When the thumb presses a lancing pen, this piece moves 7.5 mm forward with the button, squeezes the firing spring and then opens the catch. The datum is its forward stop, where a cone in the acetal latch widens from 5 to 6.2 mm over 0.6 mm, followed by a 6.2 mm bore. Distances run back from there. Two catch arms have ramps under their tails, 2.1 mm off the axis at 0.9 mm and 2.9 mm at 2.5 mm; they must be lifted at least 0.6 mm.

At rest, a return spring 7.3 mm across pushes back at 26.8 mm. The button bears at 28 mm and has a cup 6 mm across and 3 mm deep. The driver has a 4 mm body, to be centred in this piece within 0.2 mm, and a 2.4 mm stem. The body reaches 1.8 mm into this piece at rest, and at most 6.8 mm as the firing spring is squeezed. Around the stem a 3.7 mm spring pushes back at 29.3 mm, and an E-clip on the stem must be pulled from 30.8 mm. This piece goes in from behind, through an M8 x 0.5 internal thread that leaves 7.46 mm. Thumb force reaches 80 N. 100,000 a year.

Sliding on acetal points to a different plastic, so the sleeve is moulded in PA6. It is 23.3 mm long and 6 mm across, with 0.2 mm of play in the latch.

Its nose is 5 mm across, which passes 0.4 mm inside the tails' tips, so it can't butt on them. A 45° cone then widens to 6 mm. That lifts the tails 3.0 − 2.1 = 0.9 mm, and the same cone lands on the latch's seat at the end of the stroke.

The bore is 4.3 mm at the mouth and holds the driver within 0.15 mm of the sleeve's own axis. Draft narrows it to 3.86 mm at the far end, still clear of the 3.7 mm spring. The driver's 4 mm body stops well short of that: 6.8 mm in, the bore is still 4.16 mm. A web 1.5 mm thick there takes that spring on one side and pulls the E-clip on the other.

The flange is 7.3 mm across and 1.2 mm thick, between return spring and button. A 5.8 mm spigot centres the sleeve in the cup. Just behind the cone the wall sees 80 / 13.8 = 6 MPa.

The model, in CadQuery:

```python
"""Release sleeve. Its cone lifts the latch's tails. The return spring bears on its flange, and so keeps it in the plunger's cup.
x runs back from the sleeve's nose, which at rest is 7.5 mm behind the latch's stop."""

import cadquery as cq

BARREL_L = 79
TIP_L = 31
RING_L = 3
BAND_L = 1.5
CLIP_T = 0.5
COLLAR_SHANK_L = 6.5
PLAY = 0.2
DRAFT = 0.01
LANCET_L = 20.7
NEEDLE_L = 3.2
STROKE = 7.5
HOLDER_TRAVEL = 8
DEEPEST = 2.5
SOCKET_FLOOR = 1
GUIDE_L = 12
ANVIL_L = 1.5
STRIKE_GAP = 2.5
STRIKER_PROUD = 1
STEM_D = 2.4
WEB_T = 2
ARM_L = 12
STOP_GAP = 0.5
SLEEVE_D, SLEEVE_BORE, SLEEVE_NOSE_D, SLEEVE_CONE_L, SLEEVE_WEB = 6, 4.3, 5, 0.5, 1.5  # its mouth centres the driver between the hooks
ACTION_D, FLANGE_T, SLEEVE_SPIGOT_L = 7.3, 1.2, 2.8  # flange, cup and return spring pass through the M8 x 0.5 thread
CUP_L = 4
CUP_BORE = 6
HOLDER_CLIP_T = 0.6
REBOUND_SPRING_FITTED = 14  # length at rest of the spring that draws the lancet back
BARREL_X = TIP_L + RING_L + BAND_L
EYE_X = BARREL_X + BARREL_L + CLIP_T
COLLAR_X = EYE_X - COLLAR_SHANK_L
PLUNGER_X = COLLAR_X - CUP_L
LANCET_X = HOLDER_TRAVEL - DEEPEST + NEEDLE_L
GUIDE_X = LANCET_X + LANCET_L + SOCKET_FLOOR
HOLDER_CLIP_X = GUIDE_X + GUIDE_L + REBOUND_SPRING_FITTED
HOLDER_END = HOLDER_CLIP_X + HOLDER_CLIP_T + ANVIL_L
DRIVER_X = HOLDER_END + STRIKE_GAP
WEB_X = DRIVER_X + STRIKER_PROUD
HOOK_X = WEB_X + WEB_T + ARM_L
STOP_X = HOOK_X + STOP_GAP
FLANGE_X = PLUNGER_X - FLANGE_T
SLEEVE_X = STOP_X + STROKE
SLEEVE_END = PLUNGER_X + SLEEVE_SPIGOT_L
FLANGE_AT = FLANGE_X - SLEEVE_X
SLEEVE_L = SLEEVE_END - SLEEVE_X
SLEEVE_OUTSIDE = [(0, SLEEVE_NOSE_D), (SLEEVE_CONE_L, SLEEVE_D), (FLANGE_AT, SLEEVE_D), (FLANGE_AT, ACTION_D),
                  (FLANGE_AT + FLANGE_T, ACTION_D), (FLANGE_AT + FLANGE_T, CUP_BORE - PLAY), (SLEEVE_L, CUP_BORE - PLAY)]
SLEEVE_INSIDE = [(0, SLEEVE_BORE), (SLEEVE_L - SLEEVE_WEB, SLEEVE_BORE - 2 * DRAFT * (SLEEVE_L - SLEEVE_WEB)),
                 (SLEEVE_L - SLEEVE_WEB, STEM_D + PLAY), (SLEEVE_L, STEM_D + PLAY)]

half_section = [(x, d / 2) for x, d in SLEEVE_OUTSIDE + SLEEVE_INSIDE[::-1]]
sleeve = cq.Workplane("XY").polyline(half_section).close().revolve(360, (0, 0, 0), (1, 0, 0))

result = sleeve
```
